A portable gas cutter copies its shape from this part. A magnetised roller round the torch clings to the part's edge and rolls along it. 300 are needed a year.

Datum: the arm's pivot axis is x = 0, y = 0; the mounting pad's face is z = 0.

- The cut is an H, 200 x 200 mm overall, limbs and crossbar 28 mm wide, centred at x = 255, crossbar along x.
- The roller is 24 mm in diameter and covers z = -4 to +14. It must be able to turn every corner.
- The pad spans x = 25 to 66, widens from y = ±43 to ±58, and has M8 threads at x = 49, y = ±27. A step rises at x = 25.
- Beyond the pad nothing supports the part.
- The rotating spindle passes over it at z = 14; leave 2 mm.
- The roller pulls on the edge with up to 25 N.
- Hot spatter comes from below.

The roller holds on by magnetism, so the part must be steel. S235 plate of 6.35 mm is laser-cut, which gives the whole profile in one operation and makes other shapes a matter of a new file.

The roller's centre runs 12 mm inside the edge. The window is therefore 224 mm overall with 52 mm limbs. Its outer corners have a 13 mm radius, 1 mm more than the roller's, so the roller touches at one point and rolls round. The corners at the crossbar have 3 mm, which gives the cut a 15 mm radius there.

A tapering tongue leads back to the pad, with an opening between its two arms to save weight. The face area is about 70 000 mm², so the mass is 3.5 kg. That weight acts 171 mm beyond the pad: 5.9 N m on two strips 41 mm wide, or 11 MPa. Two 8.5 mm holes take the bolts. There are four 7 mm holes in the corners.

The model, in CadQuery:

```python
"""Template."""

import cadquery as cq

PLATE_T = 6.35  # the plate in stock that is nearest to 6 mm
TEMPLATE_X, TEMPLATE_LENGTH, TEMPLATE_WIDTH = 100, 310, 300
WINDOW_SIZE, WINDOW_SLOT, WINDOW_R, WINDOW_NOSE_R = 224, 52, 13, 3
WINDOW_X = TEMPLATE_X + TEMPLATE_LENGTH / 2
TONGUE_X, TONGUE_NARROW, TONGUE_WIDE = 25.5, 43, 69
LIGHTENING_X, LIGHTENING_NARROW, LIGHTENING_WIDE = 62, 14, 32
CORNER_INSET, CORNER_HOLE_D = 10, 7
TEMPLATE_BOLT_X, TEMPLATE_BOLT_Y, TEMPLATE_BOLT_HOLE_D = 49, 27, 8.5


def outline(*corners):
    """A polygon of plate thickness; the third number rounds that corner."""
    body = cq.Workplane("XY").polyline([c[:2] for c in corners]).close().extrude(PLATE_T)
    for x, y, r in corners:
        body = body.edges(cq.selectors.NearestToPointSelector((x, y, PLATE_T / 2))).fillet(r)
    return body


TEMPLATE_BOLTS = [(TEMPLATE_BOLT_X, side * TEMPLATE_BOLT_Y) for side in (-1, 1)]


def mirrored(half):
    return half + [(x, -y, r) for x, y, r in half[::-1]]


end, side = TEMPLATE_X + TEMPLATE_LENGTH, TEMPLATE_WIDTH / 2
near, far, reach, slot = WINDOW_X - WINDOW_SIZE / 2, WINDOW_X + WINDOW_SIZE / 2, WINDOW_SIZE / 2, WINDOW_SLOT

plate = outline(*mirrored([
    (TONGUE_X, TONGUE_NARROW, 2), (TEMPLATE_X, TONGUE_WIDE, 4), (TEMPLATE_X, side, 2), (end, side, 2),
]))
window = outline(*mirrored([
    (near, reach, WINDOW_R), (near + slot, reach, WINDOW_R), (near + slot, slot / 2, WINDOW_NOSE_R),
    (far - slot, slot / 2, WINDOW_NOSE_R), (far - slot, reach, WINDOW_R), (far, reach, WINDOW_R),
]))
lightening = outline(*mirrored([
    (LIGHTENING_X, LIGHTENING_NARROW, 3), (TEMPLATE_X, LIGHTENING_WIDE, 1),
]))
corner_holes = (
    cq.Workplane("XY", origin=(WINDOW_X, 0, 0))
    .rarray(TEMPLATE_LENGTH - 2 * CORNER_INSET, TEMPLATE_WIDTH - 2 * CORNER_INSET, 2, 2)
    .circle(CORNER_HOLE_D / 2)
    .extrude(PLATE_T)
)
bolt_holes = (
    cq.Workplane("XY")
    .pushPoints(TEMPLATE_BOLTS)
    .circle(TEMPLATE_BOLT_HOLE_D / 2)
    .extrude(PLATE_T)
)

result = plate.cut(window).cut(lightening).cut(corner_holes).cut(bolt_holes)
```
